- Holds a can motor on a steered wheel carrier and sets its gear mesh. Datum: the wheel axle's axis; x to the rear, z up.
- Carrier: two flat pads with M2 threads at x 14, z ±12.25.
- Intermediate gear shaft: a fixed 2.5 mm pin at x 12, z 0. It reaches 2 mm past the pads and needs support at that end.
- Motor: shaft at x 24, exactly 12 mm from the pin. Round boss 6.2 mm across and 1.7 mm high; M2 threads 3.5 mm deep at z ±8.5.
- A cable post stands on the motor's side at x 39, z 0, with an M2 screw coming down through it.
- Load: a 28 g motor, 27 mm long, overhanging; 6.8 mN m at stall; knocks.
- Room: a deck 19.5 mm above the axis, and the axle plate 16 mm below it.
- Yearly need: two.

What matters is the 12 mm between pin and motor. I put both locating holes in this one plate and finish them in one set-up: 2.55 mm for the pin and 6.25 mm for the boss. Together their clearances let the centre distance move by 0.05 mm at most. The screw holes are 2.2 mm and locate nothing.

The plate is milled from 6061-T6, 2.5 mm thick. That holds the pin's 2 mm without letting it touch the motor, and gives the cable post's M2 screw six threads. A 5 mm motor screw goes 2.5 mm into the can, short of its 3.5 mm depth. A 10 g knock on the motor is 2.7 N at about 13 mm, only 36 N mm, so strength doesn't set the thickness.

The outline is 29 mm high at the pads and narrows from about the motor's shaft back to the cable post's hole, which saves weight on a part that swings with the steering.

The model, in build123d:

```python
"""Motor plate, drawn flat: x runs back from the axle and y lies along the brief's z.

z = 0 is the face on the carrier's pads; the motor sits on the other face."""

from build123d import *

UNDER = (Align.CENTER, Align.CENTER, Align.MAX)
UP = (0, 0, 1)
SIDES = (-1, 1)  # of the centre line, y = 0
M2_CLEAR = 2.2
LEAD_IN = 0.3
CARRIER_H = 29
BRIDGE_FRONT = 9.5
BRIDGE_T = 4.5
BRIDGE_SCREWS = [(14, s * (CARRIER_H - BRIDGE_T) / 2) for s in SIDES]
MOTOR_PLATE_T = 2.5
MODULE = 0.5
PINION_TEETH = 12
GEAR_TEETH = 36
CENTRES = MODULE * (PINION_TEETH + GEAR_TEETH) / 2
MOTOR_X = 2 * CENTRES
LAY_PIN_D = 2.5
LAY_BORE = LAY_PIN_D + 0.05
MOTOR_BOSS_D, MOTOR_SCREWS = 6.2, [(0, -8.5), (0, 8.5)]
BOSS_HOLE = MOTOR_BOSS_D + 0.05
LEAD_POST_X = 15


def outline(corners):
    """A polygon of (x, y, corner radius)."""
    with BuildSketch() as sketch:
        Polygon(*[corner[:2] for corner in corners], align=None)
        for x, y, radius in corners:
            if radius:
                fillet(sketch.vertices().sort_by_distance((x, y, 0))[0], radius)
    return sketch.sketch


def both_sides(half):
    """The corners of one side, from the centre line back to it, and their mirror image."""
    side = [corner for corner in half if corner[1]]
    return [(x, -y, r) for x, y, r in side] + side[::-1]


def lead_ins(d, *places):
    """The chamfer at the mouth of a bore, down from each place."""
    with BuildPart() as tool:
        Cone(d / 2, d / 2 + LEAD_IN, LEAD_IN, align=UNDER)
    return [place * tool.part for place in places]


def moved(points, dx):
    return [(x + dx, y) for x, y in points]


half = [(BRIDGE_FRONT, CARRIER_H / 2, 1.5), (MOTOR_X + 1, CARRIER_H / 2, 8), (MOTOR_X + LEAD_POST_X + 3, 2.5, 3)]
with BuildPart() as plate:
    extrude(outline(both_sides(half)), amount=MOTOR_PLATE_T, dir=UP)
    with Locations(*BRIDGE_SCREWS, *moved(MOTOR_SCREWS, MOTOR_X)):
        Hole(M2_CLEAR / 2)
    with Locations((CENTRES, 0)):
        Hole(LAY_BORE / 2)
    with Locations((MOTOR_X, 0)):
        Hole(BOSS_HOLE / 2)
    add(lead_ins(BOSS_HOLE, Pos(MOTOR_X, 0, MOTOR_PLATE_T)) + lead_ins(LAY_BORE, Pos(CENTRES, 0) * Rot(180, 0, 0)), mode=Mode.SUBTRACT)
    with Locations((MOTOR_X + LEAD_POST_X, 0)):
        Hole(2 / 2)  # M2

result = plate.part
```
